Users of a bench sausage stuffer turn its crank by this handle, often with greasy hands.

- It spins on a fixed axle, 12 mm across and 62 mm long from the lock nut's face to the underside of the head.
- The axle's head is 17 mm across and 8 mm thick, and keeps the handle on. A 6 mm hexagon key must reach it from the outer end.
- The head must not rub the palm.
- A full hand needs at least 70 mm of length, and should not slide off the outer end.
- The push is up to 80 N.
- It is washed by hand with the rest of the crank.
- 3,000 a year are needed.

Injection-moulded polypropylene suits a washable handle that turns on steel, and 3,000 a year justifies the mould.

The handle is 80 mm long. It grows from 20 mm at the arm to 23 mm, then flares to 28 mm near the end to stop the hand. The mould parts at that widest ring, so no line crosses the palm.

The bore widens outward, from 12.3 to 14.5 mm, so that its core can be drawn. Only its inner end therefore runs on the axle. The outer end runs on the axle's head, in a recess that starts at 17.4 mm. The step between them lies 61.4 mm from the inner end, which leaves 0.6 mm of end play. The head sits about 10 mm below the end, away from the palm and open to the key. The wall is about 4 mm along the shank and 2.7 mm beside the head.

The model, in CadQuery:

```python
"""Grip."""

import cadquery as cq

GRIP_L, GRIP_D, GRIP_WAIST_D, GRIP_WAIST, GRIP_END_D, GRIP_PARTING = 80, 20, 23, 64, 28, 76
AXLE_D = 12
AXLE_L = 62
AXLE_HEAD_D = 17
AXLE_HEAD_H = 8
GRIP_PLAY = 0.3

bore, sink, step = AXLE_D / 2 + 0.15, AXLE_HEAD_D / 2 + 0.2, AXLE_L - 2 * GRIP_PLAY
end = GRIP_END_D / 2
grip = (
    cq.Workplane("XZ")
    .moveTo(GRIP_D / 2, 0)
    .lineTo(GRIP_WAIST_D / 2, GRIP_WAIST)
    .tangentArcPoint((end, GRIP_PARTING), relative=False)
    .radiusArc((end - 3, GRIP_L), -4.5)
    .lineTo(sink + 1.7, GRIP_L)
    .lineTo(sink + 1.5, GRIP_PARTING)
    .lineTo(sink + 0.1, step + AXLE_HEAD_H)
    .lineTo(sink, step)
    .lineTo(bore + 1.1, step)
    .lineTo(bore, 0)
    .close()
    .revolve(360, (0, 0, 0), (0, 1, 0))
)

result = grip
```
